Thin polyester tapes close the slots in a robot's column and travel with its carriage. At the top and bottom each tape turns round a roller, which is the part wanted here.

- Tape: 16 mm wide, 0.3 mm thick, up to 500 mm/s, lightly tensioned
- The tape's inner face must run 17.5 mm in front of the axle's middle
- Axle: a fixed shoulder screw, 6 mm in diameter and 12 mm long from the support's face; its head is 10 mm across and 4.5 mm high
- The tape's middle lies 10 mm from the support's face
- Around the axle's middle: a plate at 20 mm, the column's front wall at 19.5 mm
- Dry laboratory, no oil near the tape, quiet running
- 1,200 a year

No oil is allowed, and at 500 mm/s the roller turns at only about 270 rpm. Acetal runs dry on a steel screw at that speed, so the roller needs no bearing. At 1,200 a year it is turned from bar, without a mould to pay for.

The tape's path fixes the running diameter at 35 mm. Flanges 1 mm high keep the thin tape on its track and still leave 1 mm to the front wall. Between them are 16.7 mm for the 16 mm tape.

The roller is 19.7 mm wide, but the screw's shoulder is only 12 mm long. The outer end therefore has a pocket, 11 mm across and 8 mm deep, which takes the whole head. The bore is 6.1 mm and 11.7 mm long, so the roller has 0.3 mm of end play between support and head and cannot be clamped when the screw is tightened.

CAD program (build123d, mm):

```python
"""Tape roller."""

from build123d import *

SLOT_X = 35
ROLLER_R = 17.5
ROLLER_FLANGE = (1, 1.5)
ROLLER_PLAY = 0.15
ROLLER_BLOCK, AXLE_D, AXLE_L = (50, 16, 28), 6, 12  # ISO 7379 shoulder screw


def roller_profile():
    """z = 0 is the support's face."""
    z0, z1, rise, w = ROLLER_PLAY, 2 * (SLOT_X - ROLLER_BLOCK[0] / 2) - ROLLER_PLAY, *ROLLER_FLANGE
    bore, pocket = AXLE_D / 2 + 0.05, 5.5
    return [(bore, z0), (ROLLER_R + rise, z0), (ROLLER_R + rise, z0 + w), (ROLLER_R, z0 + w), (ROLLER_R, z1 - w), (ROLLER_R + rise, z1 - w), (ROLLER_R + rise, z1),
            (pocket, z1), (pocket, AXLE_L - ROLLER_PLAY), (bore, AXLE_L - ROLLER_PLAY)]


profile = roller_profile()

with BuildPart() as solid:
    with BuildSketch(Plane.XZ):
        Polygon(*profile, align=None)
    revolve(axis=Axis.Z)

result = solid.part
```
